A robot arm stands on a steel column in a packing hall. This part joins the column to the floor.

Positions are from the part's centre.

- Column: mild steel tube, Ø210 × 5 mm, square to the floor, joined for good. Its upper end is closed.
- Floor: four M16 anchors on a 300 mm square.
- Floor space: at most 400 × 400 mm.
- Load: 590 N·m of tipping in any direction in an emergency stop; about 90 kg standing on the floor in all.
- Dry hall. Fitters handle the part with bare hands.
- 1,000 a year.

The part spreads a tipping moment from a 210 mm tube to four anchors, so a flat plate does it. I take S235, which welds readily to the tube, and cut it by plasma from 15 mm plate.

The worst direction is the diagonal, where one anchor takes 590 / 0.424 m = 1,390 N. It sits 107 mm outside the tube, so the plate bends with 149 N·m. Over an assumed 150 mm of width that is 149,000 / (150 × 15² / 6) = 26 MPa.

The plate is 360 mm square, which leaves 30 mm from each anchor's centre to the edge. The Ø18 anchor holes are drilled. A fifth Ø18 hole in the middle vents the closed tube during welding. Corners have a 12 mm radius; the outer edges and the upper mouths of the holes have 0.5 mm chamfers for the fitters' hands. Paint follows after welding.

The model, in FreeCAD:

```python
"""Pedestal foot. open_z: the face toward the tube, where the holes' mouths lie open to the hand."""

import FreeCAD as App
import Part
from FreeCAD import Vector

PLATE_R = 12
PLATE_EDGE = 0.5  # the chamfer on the edges and open holes of the pedestal's plates
FLOOR_W = 360
FLOOR_T = 15
ANCHOR_PITCH = 300
ANCHOR_D = 18


def square(pitch):
    return tuple((x * pitch / 2, y * pitch / 2) for x, y in ((1, 1), (-1, 1), (-1, -1), (1, -1)))


FLOOR_HOLES = (*square(ANCHOR_PITCH), (0, 0))  # M16 anchors, and a vent for welding
width = FLOOR_W
thickness = FLOOR_T
holes = FLOOR_HOLES
open_z = FLOOR_T

part = Part.makeBox(width, width, thickness, Vector(-width / 2, -width / 2, 0))
part = part.makeFillet(PLATE_R, [e for e in part.Edges if e.BoundBox.ZLength > thickness / 2])
part = part.makeChamfer(PLATE_EDGE, [e for e in part.Edges if e.BoundBox.ZLength < 0.01])

part = part.cut([Part.makeCylinder(ANCHOR_D / 2, thickness + 2, Vector(x, y, -1)) for x, y in holes])
mouths = [
    e for e in part.Edges
    if isinstance(e.Curve, Part.Circle)
    and abs(e.Curve.Radius - ANCHOR_D / 2) < 0.01
    and abs(e.CenterOfMass.z - open_z) < 0.1
]
part = part.makeChamfer(PLATE_EDGE, mouths)

result = part
Part.show(result)
```
